The lever on top of a micro servo turns the output's rotation into a pushrod's pull. It swings 180 degrees, and builders want the pushrod on either side.

Take the output axis and the top of the case's bearing bush as datum. The output shaft has a 20-tooth spline, 3.9 mm over the tips and 3.5 at the roots, from z 0.1 to 3.9. Its screw bore takes a 2 × 6 mm tapping screw with a 4.3 mm head; the bore ends at z −1.2. A boss on the case, 2.6 mm across, stands 5.2 mm from the axis and reaches z 1.0.

Pushrod wire is 0.9 mm. Offer a lever of 5 mm or less and one of at least 7.5 mm. Stall torque is 0.196 N m. The lever must come off for trimming and must not rattle. 100,000 a year.

A pushrod on either side asks for two arms, so I make a straight lever, 21.4 mm long, with holes at 4.5, 6.5 and 8.5 mm on each arm. The 1.0 mm holes suit the wire.

PA6 is tough and takes a push fit. Injection moulding forms the serrated socket directly; it is 0.03 mm tight on the spline, with a lead-in, and uses nearly the spline's full height.

The arms sit at the top of the hub, with their underside at z 3.8, so they sweep well over the case boss. The hub is 6.2 mm across, tapers downward and clears that boss.

At stall the outer hole sees 0.196 / 0.0085 = 23 N. Beside the hub the arm is about 5.2 × 1.5 mm, so 23 × 5.4 / 6.8 = 18 MPa. The inner hole sees 44 N, or 44 / (0.9 × 1.5) = 33 MPa under the wire.

The screw seats at z 5.4, so its tip stays 0.6 mm above the end of the bore.

The model, in CadQuery:

```python
"""Horn. Its origin lies on the output axis in the hub's underside, at z 0.2 of the brief.

HORN_Z, HORN_TOP, HORN_SEAT_Z and SPLINE_TOP count from a level 27.7 mm below the top of the bearing bush.
"""

import math
import cadquery as cq

DRAFT = 0.5
HORN_SCREW_D = 2.0
SEAT_GRIP = 0.03
SPLINE_TEETH, SPLINE_D, SPLINE_ROOT_D, SPLINE_TOP = 20, 3.9, 3.5, 31.6
HORN_Z, HORN_TOP, HORN_T, HORN_HUB_D = 27.9, 33.0, 1.5, 6.2
HORN_L, HORN_TIP_R, HORN_ROOT_R, HORN_RING_H = 21.4, 2.1, 2.9, 0.1
HORN_HOLES, HORN_HOLE_D = (4.5, 6.5, 8.5), 1.0
HORN_SEAT_Z = HORN_TOP + HORN_RING_H


def level(z):
    return cq.Workplane("XY", origin=(0, 0, z))


def lead_in(d, size):
    """A 45 degree chamfer at the mouth of a hole that runs up from the origin."""
    return cq.Solid.makeCone(d / 2 + size, d / 2 - size, 2 * size)


def polar(r, degrees):
    return r * math.cos(math.radians(degrees)), r * math.sin(math.radians(degrees))


def serration(count, root_d, tip_d, z):
    """A spline or straight knurl, with a tooth on +X."""
    corners = ((root_d, -0.38), (tip_d, -0.14), (tip_d, 0.14), (root_d, 0.38))
    points = [polar(d / 2, (k + part) * 360 / count) for k in range(count) for d, part in corners]
    return level(z).polyline(points).close()


top, seat, socket = (z - HORN_Z for z in (HORN_TOP, HORN_SEAT_Z, SPLINE_TOP))
reach = HORN_L / 2 - HORN_TIP_R
lean = math.degrees(math.asin((HORN_ROOT_R - HORN_TIP_R) / reach))
(root_x, root_y), (tip_x, tip_y) = polar(HORN_ROOT_R, lean), polar(HORN_TIP_R, lean)

arms = (
    level(top - HORN_T)
    .moveTo(root_x, -root_y)
    .threePointArc((HORN_ROOT_R, 0), (root_x, root_y))
    .lineTo(tip_x, reach + tip_y)
    .threePointArc((0, HORN_L / 2), (-tip_x, reach + tip_y))
    .lineTo(-root_x, root_y)
    .threePointArc((-HORN_ROOT_R, 0), (-root_x, -root_y))
    .lineTo(-tip_x, -reach - tip_y)
    .threePointArc((0, -HORN_L / 2), (tip_x, -reach - tip_y))
    .close()
    .extrude(HORN_T)
    .faces(">Z").edges().fillet(0.25)
)

# The hub is widest at the underside of the arms and narrows both ways
hub_r, hub_z = HORN_HUB_D / 2, top - HORN_T
hub = (
    cq.Workplane("XZ")
    .polyline([
        (0, 0),
        (hub_r - hub_z * math.tan(math.radians(2)), 0),
        (hub_r, hub_z),
        (hub_r - (seat - hub_z) * math.tan(math.radians(DRAFT)), seat),
        (0, seat),
    ])
    .close()
    .revolve(360, (0, 0), (0, 1))
    .faces("<Z").edges().fillet(0.2)
)

spline = serration(SPLINE_TEETH, SPLINE_ROOT_D - SEAT_GRIP, SPLINE_D - SEAT_GRIP, 0).extrude(socket)  # a push fit
screw_hole = level(socket).circle((HORN_SCREW_D + 0.1) / 2).extrude(seat - socket)

result = (
    arms.union(hub)
    .cut(spline)
    .cut(cq.Workplane(obj=lead_in(SPLINE_ROOT_D, 0.35)))
    .cut(screw_hole)
    .copyWorkplane(level(top))
    .pushPoints([(0, side * r) for side in (-1, 1) for r in HORN_HOLES])
    .cskHole(HORN_HOLE_D, HORN_HOLE_D + 0.2, 82, HORN_T)
)
```
